- Keeps neighbouring rollers of a crossed roller bearing from rubbing on each other.
- The 26 rollers are 5 mm in diameter and 4.8 mm long, on a 50 mm circle. Each one's axis stands at right angles to the next one's.
- Between neighbours, at the closest point, there is 0.98 mm when they are evenly spread.
- Raceway: a square channel, 5 mm between opposite flanks, which the separator must not jam in.
- One piece goes after each roller. Play summed round the circle must stay under 1 mm, so that none can tip out of place.
- It travels at up to 65 rpm in grease and carries only the push of the rollers.
- 130,000 a year.

Each side needs a saddle for one roller, and the two saddles stand at right angles as the rollers do. They open to opposite faces, so a plain two-part mould forms them without slides. At 130,000 a year that suits injection moulding, and PA6 slides well on steel in grease.

The web between the saddles is 0.95 mm. Against 0.98 mm of room this leaves about 0.03 mm at each place, or 0.9 mm round the whole circle. The saddles have a radius of 2.6 mm, 0.1 mm more than the rollers, so that grease gets in.

The body is 3.8 mm square with rounded corners. The saddles hold it where the rollers come closest, about 0.5 mm inside the 50 mm circle. At the tightest spots this leaves about 0.15 mm to the channel's inner flanks and 0.9 mm to the outer ones: it floats, and the rollers alone carry load. It is 2.1 mm thick, enough for the saddles to reach round the rollers. A 1.5 mm hole in the middle stores grease.

The model, in build123d:

```python
"""Separator. Two saddles at right angles keep neighbouring rollers apart; it floats in the raceway, so that both bear along their length. The hole holds grease"""

from build123d import *

ROLLER_D = 5
SEPARATOR_W, SEPARATOR_H, SEPARATOR_R, SEPARATOR_HOLE = 3.8, 2.1, 0.5, 1.5
SEPARATOR_WEB = 0.95  # leaves 0.9 of play in the whole train, too little for a separator to leave both its rollers
SADDLE_R = ROLLER_D / 2 + 0.1

offset = SEPARATOR_WEB / 2 + SADDLE_R
with BuildPart() as separator:
    with BuildSketch():
        RectangleRounded(SEPARATOR_W, SEPARATOR_W, SEPARATOR_R)
        Circle(SEPARATOR_HOLE / 2, mode=Mode.SUBTRACT)
    extrude(amount=SEPARATOR_H / 2, both=True)
    for plane, z in ((Plane.YZ, offset), (Plane.XZ, -offset)):
        with BuildSketch(plane):
            with Locations((0, z)):
                Circle(SADDLE_R)
        extrude(amount=SEPARATOR_W, both=True, mode=Mode.SUBTRACT)

result = separator.part
```
